Three of these small cranks keep a vacuum pump's orbiting scroll from rotating; that makes 4,500 a year. The datum is the housing floor beside the crank, with height measured towards the scroll.

- Housing side: two ball bearings 8 × 16 × 5 mm, filling 0 to −5 and −11 to −16 mm.
- A 1 mm plate with a 14 mm hole lies on the floor and retains these bearings.
- Scroll side: two ball bearings 6 × 13 × 5 mm, filling 4.5 to 14.5 mm, in an ear whose rear face is at 4.5 mm.
- Throw: 5 mm, within 0.01 mm either way, to agree with the main shaft.
- Speed: 1,425 rpm. The scroll's turning moment is about 2 N·m at 120 mm radius; one crank may carry it alone, about 17 N.
- Surroundings: vacuum with water vapour, no oil.

Accuracy governs here, not strength. On the 6 mm pin, 17 N at 5 mm from its shoulder gives only about 4 MPa, so the bearings set both pin diameters.

I turn the crank in one piece from heat-treated 42CrMo4: first the 8 mm pin, then the 6 mm pin in jaws bored 5 mm off centre. Both are ground for the bearings and the throw. The steel is left bare, so its resistance to vapour is to be tested.

The collar between them is 18 mm across. It has to cover the 7.6 mm shoulder of the offset pin, which reaches 5 + 3.8 = 8.8 mm from the main axis. A 10 mm neck below the collar passes through the plate's 14 mm hole and leaves 0.5 mm between plate and collar. Above, the collar stops 1 mm short of the ear, and only the small shoulder touches the bearing's inner ring.

The model, in OpenSCAD:

```openscad
// Pin crank.

$fn = 96;

THROW = 5;
PLATE_T = 10;
ROOM_FLOOR = -9.5;
FIT_LEAD = 0.4;
PIN_D = 8;
PIN_L = 16;
CRANK_PIN_D = 6;
COLLAR_D = 18;
COLLAR_T = 3.5;
SEAT_PRESS = 0.006;
KEEPER_T = 1;
eps = 0.01;

// The half section of a shaft from its end at z to its shoulder, with a lead-in at the end.
function stepped(z, d, shoulder, lead) = [
    [0, z],
    [d / 2 - lead, z],
    [d / 2, z + sign(shoulder - z) * 2 * lead],
    [d / 2, shoulder]
];

PIN_PROFILE = concat(
    stepped(-PIN_L, PIN_D + SEAT_PRESS, 0, FIT_LEAD),
    [
        [PIN_D / 2 + 1, 0],
        [PIN_D / 2 + 1, KEEPER_T + 0.5],
        [COLLAR_D / 2, KEEPER_T + 0.5],
        [COLLAR_D / 2, COLLAR_T],
        [0, COLLAR_T]
    ]
);
EAR_Z = -PLATE_T / 2 - ROOM_FLOOR;
// The foot sinks into the collar by eps.
CRANK_PROFILE = concat(
    stepped(EAR_Z + PLATE_T, CRANK_PIN_D + SEAT_PRESS, EAR_Z, FIT_LEAD),
    [
        [3.8, EAR_Z],
        [3.8, COLLAR_T - eps],
        [0, COLLAR_T - eps]
    ]
);

module turned(profile) {
    rotate_extrude()
        polygon(profile);
}

union() {
    turned(PIN_PROFILE);
    translate([THROW, 0, 0])
        turned(CRANK_PROFILE);
}
```
